Inside a toy, a small syringe works as an air cylinder and must rock through 16° as it pushes. This part carries its front end between two wooden sides, 2.5 mm thick, with inner faces 45 mm apart and a round hole of 7.6 mm in each, on one axis. The syringe points square to that axis. Its nozzle, 4.6 mm at the root, sticks out of a flat shoulder 7 mm across, which pushes with about 25 N if a child misuses the toy. For the pull, about 12 N at worst, two flat strips 10 mm wide and 2.5 mm thick lie along the barrel, above and below, their middles 9.75 mm from its axis; they pass this part and hook on its front face. Yearly need: 20,000.

The pivots, the shoulder and the two strips can all meet in one flat plate, so the cradle is 2.5 mm plywood cut by laser, with no separate pins or bushes.

At each end a tab 6.8 mm wide stands in the round hole. Its section is 7.25 mm across the corners, so it turns in 7.6 mm with 0.35 mm of play. That is loose for a bearing, but good enough for 16° of slow rocking. The body is 44.4 mm long, 0.3 mm clear of each side.

The nozzle passes through a 5 mm hole, and the 7 mm shoulder bears on the ring around it. The strips pass through slots of 2.7 × 10.2 mm. A width of 29 mm leaves 3.4 mm of wood outside them.

The middle is weakest, where hole and slots leave 18.6 mm. There 25 N over 47.5 mm makes 297 N mm, or about 15 N/mm². Three-layer birch plywood bears about 60 N/mm² along the grain of its faces, but only about 10 across it. So the face grain must run from tab to tab, and the cutting layout must say so; then the plate should bear that in rare misuse.

The part in build123d (millimetres):

```python
"""Cradle. Caught between the barrel's shoulder, which pushes on it, and the heads of the two strips, the saddles, which pull."""

from build123d import *

PLY = 2.5
GAP = 45  # between the body sides
PLAY = 0.3  # between faces that move
SLOT_PLAY = 0.2
TAB_HEIGHT = 2.2  # of the tabs on the toy's fixed cross plates, which end under flush in the sides
TAB_STAGGER = 0.4  # the tabs here are so much longer, 0.1 proud of the sides, so that a side meets them before the fixed plates' tabs
TAB_LEAD_IN = 0.6
TRUNNION = 6.8
CRADLE_WIDTH, CRADLE_ROUND, NOZZLE_HOLE = 29, 2, 5
SADDLE_STEM = (23, 10)
BODY_SYRINGE = dict(bore=15, outside=17, length=83.5, flange=(32.5, 19), plunger=92, disc=17, rib=10, ml=10)
SADDLE_AT = (BODY_SYRINGE["outside"] + PLY) / 2  # from the syringe's axis


def tabs(width, height=TAB_HEIGHT):
    """The strip along a cross plate whose ends stand in the body sides."""
    with BuildSketch() as strip:
        Rectangle(width, GAP + 2 * height)
        chamfer(strip.vertices(), TAB_LEAD_IN)
    return strip.sketch


strip = tabs(TRUNNION, TAB_HEIGHT + TAB_STAGGER)
with BuildPart() as cradle:
    with BuildSketch():
        RectangleRounded(CRADLE_WIDTH, GAP - 2 * PLAY, CRADLE_ROUND)
        add(strip)
        Circle(NOZZLE_HOLE / 2, mode=Mode.SUBTRACT)  # clears the Luer nozzle
        with GridLocations(2 * SADDLE_AT, 0, 2, 1):
            Rectangle(PLY + SLOT_PLAY, SADDLE_STEM[1] + SLOT_PLAY, mode=Mode.SUBTRACT)
    extrude(amount=PLY / 2, both=True)

result = cradle.part
```
